Please design the top plate of a small tracked rover. It carries 8 kg of users' equipment, with jolts to 2 g. Measure x from a cross line near mid-length, nose negative, and y from the centreline.

- Six angle brackets hold it at x = -25, 20 and 65, each by M5 screws at y = ±46.5 and ±65. The side walls' inner faces are at y = ±78.
- The tracks' inner edges are at y = ±98.
- Two warm motors lie across the nose, axis at x = -92. They reach forward to x = -110 and up to 23 mm below the deck's top. Cover them, but let air out.
- Underneath hang a circuit board on M3 posts at x = -61.5 and -5.5, y = ±39.25; a panel on M3 studs at x = 118, y = -29, 31 and 70; and cable clips on M3 studs at (44, ±46) and (-59, 0).

Users add boards of many makes and pass cables down. It runs in dry, dusty places. We need 1,500 a year.

The load sits between walls 156 mm apart. If only 60 mm of the deck's length works, 80 N gives 80 × 156 / 4 / 40 = 78 MPa in 2 mm sheet, and 156 MPa at 2 g. 5052-H32 yields near 190 MPa, so 2 mm it is, anodised.

A laser cuts the many holes without a tool, and one bend finishes the part. The nose slopes down 30° for 34 mm over the motors, with three vent slots a side. The slot behind the bend ends 4.4 mm short of it, so bending won't distort it.

At 180 mm wide the deck stays 8 mm clear of each track. Bracket holes are 5.5 mm, post holes 4.2 mm for clinched standoffs, and stud holes 3 mm. Users get holes from 2.5 to 6 mm, several slots and a 23 mm hole. That hole opens onto the circuit board, so cables go down through the four slots behind the board. The tail corners are rounded to 10 mm.

The part in CadQuery (millimetres):

```python
"""Deck. Its top is z = 0."""

import cadquery as cq
from math import atan2, degrees, hypot, radians, tan

SHEET = 2
BEND_R = 2
SIDES = (-1, 1)
SPACING = 45  # of brackets
M5_HOLE = 5.5
FINE_M3_HOLE = 3.2
PLATE_Y = 78
DECK_W = 180
DECK_TAIL = 133
DECK_CORNER_R = 10
DECK_BEND_X, NOSE_ANGLE, NOSE_L = -92.5, 30, 34
NOSE_CORNER, NOSE_CORNER_R, NOTCH_W, NOTCH_DEPTH = 10, 12, 36, 10
VENT_FROM, VENT_TO, VENT_W, VENT_STEP = (17.3, 41.5), (10.5, 60), 3.2, 6.3  # down the nose, across
NOSE_HOLES = [(17, -15.5), (19.5, 0), (17, 15.5)]
BEND_SLOT_Y, BEND_SLOT_L, BEND_SLOT_W = 64.5, 13, 3.2
BRACKET_X = [-25 + SPACING * k for k in range(3)]
BRACKET_HOLES = (13, 31.5)
DECK_HOLE_PAIRS = {  # diameter: (x, y), on both sides of the middle
    2.5: [(-46.5, 24.5), (-11, 41.5), (-11, 56), (8, 41.5), (8, 56), (22, 21.5), (26, 20.5), (77.5, 53.5), (127.5, 40.5)],
    3: [(-84, 32), (-73.5, 32), (-50.5, 75.5), (-45.5, 29), (-43.5, 20), (-46, 6), (-40.5, 6.5), (-34, 6), (-20.5, 21.5), (-13.5, 23), (-11, 13.5),
        (31, 22.5), (38.5, 18.5), (44.5, 73.5), (76.5, 45.5), (123.5, 75), (125, 53), (128, 45), (129.5, 12.5)],
    4: [(-1, 34.5), (36.5, 34.5), (73, 33.5), (110.5, 34.5)],
    6: [(100, 70.5)],
}
DECK_SINGLE_HOLES = {
    2.5: [(-34, 0), (39.5, 41.5), (76, 41), (123.5, 40)],
    3: [(-69, 6.5), (-39, 51), (0, 52), (36, 0), (50, 46.5), (49.5, 85), (76, -19), (86.5, 41), (89.5, 65), (109, -73), (125, -19), (126, 64), (129.5, 0)],
    4: [(-69, -11)],
    5: [(17.5, 0)],
    23: [(-18.5, 0)],
}
STUD_D = 3
NOSE_SLOT = (-82, 0, 10, 6, 0)  # ends two thicknesses short of the bend
DECK_SLOTS = [NOSE_SLOT, (61, -21, 24, 8, 90), (61, 21, 24, 8, 90), (100.5, 54.5, 21, 9, 0), (94.5, -33, 25, 13, 0)]  # x, y, length, width, turn
CLINCH_HOLE = 4.2
BOARD_HOLES = (78.5, 56)
BOARD_X = -33.5
BOARD_POSTS = [(BOARD_X + a * BOARD_HOLES[1] / 2, b * BOARD_HOLES[0] / 2) for a in SIDES for b in SIDES]
PANEL_X = 132
PANEL_FEET = (-29, 31, 70)
FOOT_HOLE_X = 12
PANEL_STUDS = [(PANEL_X - SHEET - FOOT_HOLE_X, y) for y in PANEL_FEET]
CLIP_REACH = 10
CLIP_X, CLIP_Y, LANE_X = 44, 56, -69  # two lead aft between the brackets' nuts, one across the hull behind the motors
CLIPS = [((CLIP_X, side * CLIP_Y), (0, -side)) for side in SIDES] + [((LANE_X, 0), (1, 0))]  # place of the leads, way to the stud
CLIP_STUDS = [(x + CLIP_REACH * a, y + CLIP_REACH * b) for (x, y), (a, b) in CLIPS]


def rounded_plate(corners):
    """A sheet through corners (x, y) or (x, y, radius), its top at z = 0."""
    plate = cq.Workplane("XY").polyline([c[:2] for c in corners]).close().extrude(-SHEET)
    for x, y, r in (c for c in corners if len(c) > 2):
        plate = plate.edges("|Z").edges(cq.selectors.NearestToPointSelector((x, y, -SHEET / 2))).fillet(r)
    return plate


BEND_SETBACK = (BEND_R + SHEET) * tan(radians(NOSE_ANGLE / 2))


def deck_plate():
    """The level part of the deck, from the bend to the tail."""
    front, half = DECK_BEND_X + BEND_SETBACK, DECK_W / 2
    plate = rounded_plate([(front, -half), (DECK_TAIL, -half, DECK_CORNER_R), (DECK_TAIL, half, DECK_CORNER_R), (front, half)])
    plate = plate.pushPoints([(x, side * (PLATE_Y - hole)) for x in BRACKET_X for hole in BRACKET_HOLES for side in SIDES]).hole(M5_HOLE)
    for d, places in DECK_HOLE_PAIRS.items():
        plate = plate.pushPoints([(x, side * y) for x, y in places for side in SIDES]).hole(d)
    for d, places in DECK_SINGLE_HOLES.items():
        plate = plate.pushPoints(places).hole(d)
    for x, y, length, width, turn in DECK_SLOTS:
        plate = plate.pushPoints([(x, y)]).slot2D(length, width, turn).cutThruAll()
    for d, spots in ((CLINCH_HOLE, BOARD_POSTS), (STUD_D, PANEL_STUDS + CLIP_STUDS)):  # for the electrics
        plate = plate.pushPoints(spots).hole(d)
    return plate


def nose_plate():
    """The nose, laid flat; -x runs down the slope from the corner of the bend."""
    half, notch = DECK_W / 2, NOTCH_W / 2
    edge = [(-BEND_SETBACK, half), (NOSE_CORNER - NOSE_L, half, NOSE_CORNER_R), (-NOSE_L, half - NOSE_CORNER, 3), (-NOSE_L, notch, 1), (NOTCH_DEPTH - NOSE_L, notch, 1)]
    plate = rounded_plate(edge + [(x, -y, *r) for x, y, *r in edge[::-1]])
    rise, across = VENT_FROM[0] - VENT_TO[0], VENT_TO[1] - VENT_FROM[1]
    vent_x, vent_y = -(VENT_FROM[0] + VENT_TO[0]) / 2, (VENT_FROM[1] + VENT_TO[1]) / 2
    for side in SIDES:
        plate = (
            plate.pushPoints([(vent_x - VENT_STEP * k, side * vent_y) for k in range(3)])
            .slot2D(hypot(rise, across) + VENT_W, VENT_W, side * degrees(atan2(across, rise)))
            .cutThruAll()
        )
    return plate.pushPoints([(-down, across) for down, across in NOSE_HOLES]).hole(FINE_M3_HOLE)


corner, front = (DECK_BEND_X, 0, 0), DECK_BEND_X + BEND_SETBACK
bend = (
    cq.Workplane("YZ", origin=(front, 0, 0))
    .moveTo(0, -SHEET / 2)
    .rect(DECK_W, SHEET)
    .revolve(NOSE_ANGLE, (0, -SHEET - BEND_R, 0), (-1, -SHEET - BEND_R, 0))
)
nose = nose_plate().rotate((0, 0, 0), (0, 1, 0), -NOSE_ANGLE).translate(corner)
bend_slots = (
    cq.Workplane("XY", origin=corner)
    .transformed(rotate=(0, -NOSE_ANGLE / 2, 0))
    .rarray(1, 2 * BEND_SLOT_Y, 1, 2)
    .slot2D(BEND_SLOT_L, BEND_SLOT_W, 90)
    .extrude(-1.5 * SHEET, taper=NOSE_ANGLE / 2)  # the bend spreads the slots on its outside
)

result = deck_plate().union(bend).union(nose).cut(bend_slots)
```
